- Rests on the back of the forearm, over a 5 mm foam pad, and carries the rear end of a hand exoskeleton's frame.
- Datum: the middle one of three upright M3 rods, which stand in a row across the arm, 14 mm apart. Their lower nuts are 5.5 mm across flats and up to 1.8 mm thick, and can't be reached once the pad is on.
- 69 mm behind the row: two M3 countersunk screws, 28 mm apart, go up into a hose holder.
- 51 mm behind the row, on the centre line: one M3 countersunk screw for a 25 mm strap round the arm.
- Nothing may stand proud on the arm's side.
- Load: about 75 N between strap and forearm. The drive's own pull stays in the frame above.
- Keep it light; five are needed yearly.

A forearm is nearly flat on top and falls away at the sides. I rout the blank from 3 mm ABS, as a laser would melt its edges and give off poisonous fumes, and bend it hot over an arm form: a 40 mm flat crown, then a 40° bend of 15 mm radius on each side. The wings run the full 81 mm length and make the sheet a channel, which stiffens it against bending along the arm.

Everything on the arm's side is milled after forming. The three screws get 6.8 mm countersinks. The rods' nuts lie in pockets 5.6 mm wide and 1.8 mm deep, so a thin nut doesn't stand proud, and its flats can't turn when the upper nut is tightened.

To save mass there is a 32 × 32 mm window between the rods and the strap, and two of 10 × 18 mm beside the strap's screw. These leave a 12 mm strip for its countersink.

The model, in CadQuery:

```python
"""Cuff. The middle rod stands at X = 0, Y = -131; Z = 0 is the crown's face on the arm's side, and the wings fold down."""

from math import cos, radians, sin
import cadquery as cq

BAR_PITCH = 14
M3_HOLE = 3.2
SINK_D = 6.8
BLACK_T = 6
ANCHOR_X = -127
ANCHOR_T = 8
UPRIGHTS = (-BAR_PITCH, 0, BAR_PITCH)
NUT_POCKET = (9, 5.6)
NUT_POCKET_DEPTH = 1.8
SADDLE_X = -197
SADDLE_SCREWS = (-BAR_PITCH, BAR_PITCH)
CUFF_T = 3
CUFF_CROWN = 20
CUFF_R = 15
CUFF_ANGLE = 40
CUFF_WING = 4
CUFF_X = (SADDLE_X - BLACK_T - 3, ANCHOR_X + 2)
CUFF_WINDOW_X, CUFF_WINDOW = -154, (32, 32)
STRAP_WINDOW_Y, STRAP_WINDOW = 11, (10, 18)  # beside the rear strap's screw
REAR_STRAP_X = -182

CUFF_POCKETS = [(y, ANCHOR_X - ANCHOR_T / 2) for y in UPRIGHTS]
CUFF_HOLES = [*[(y, SADDLE_X - BLACK_T / 2) for y in SADDLE_SCREWS], (0, REAR_STRAP_X)]


def bend_point(radius, angle, wing=0):
    """(x, z) on the bend at this radius and angle, or on the wing that far past it."""
    a = radians(angle)
    return (
        CUFF_CROWN + radius * sin(a) + wing * cos(a),
        -CUFF_R + radius * cos(a) - wing * sin(a),
    )


# X runs across the arm, Y toward the hand.
outer_r = CUFF_R + CUFF_T
cuff = (
    cq.Workplane("XZ", origin=(0, CUFF_X[1], 0))
    .moveTo(0, 0)
    .lineTo(CUFF_CROWN, 0)
    .threePointArc(bend_point(CUFF_R, CUFF_ANGLE / 2), bend_point(CUFF_R, CUFF_ANGLE))
    .lineTo(*bend_point(CUFF_R, CUFF_ANGLE, CUFF_WING))
    .lineTo(*bend_point(outer_r, CUFF_ANGLE, CUFF_WING))
    .lineTo(*bend_point(outer_r, CUFF_ANGLE))
    .threePointArc(bend_point(outer_r, CUFF_ANGLE / 2), (CUFF_CROWN, CUFF_T))
    .lineTo(0, CUFF_T)
    .close()
    .extrude(CUFF_X[1] - CUFF_X[0])
    .faces(">X")
    .edges("not |Y")
    .fillet(CUFF_WING - 0.5)
    .mirror("YZ", union=True)
)

window = (
    cq.Workplane("XY")
    .center(0, CUFF_WINDOW_X)
    .rect(*CUFF_WINDOW)
    .extrude(CUFF_T)
    .edges("|Z")
    .fillet(5)
)
strap_windows = (
    cq.Workplane("XY")
    .pushPoints([(-STRAP_WINDOW_Y, REAR_STRAP_X - 1), (STRAP_WINDOW_Y, REAR_STRAP_X - 1)])
    .rect(*STRAP_WINDOW)
    .extrude(CUFF_T)
    .edges("|Z")
    .fillet(3)
)
cuff = cuff.cut(window).cut(strap_windows)

underside = cq.Workplane(cq.Plane(origin=(0, 0, 0), xDir=(-1, 0, 0), normal=(0, 0, -1)))
cuff = (
    cuff.copyWorkplane(underside)
    .pushPoints(CUFF_HOLES)
    .cskHole(M3_HOLE, SINK_D, 90)
)
cuff = (
    cuff.copyWorkplane(underside)
    .pushPoints(CUFF_POCKETS)
    .slot2D(*NUT_POCKET)
    .cutBlind(-NUT_POCKET_DEPTH)
)
cuff = (
    cuff.copyWorkplane(underside)
    .pushPoints(CUFF_POCKETS)
    .hole(M3_HOLE)
)

result = cuff
```
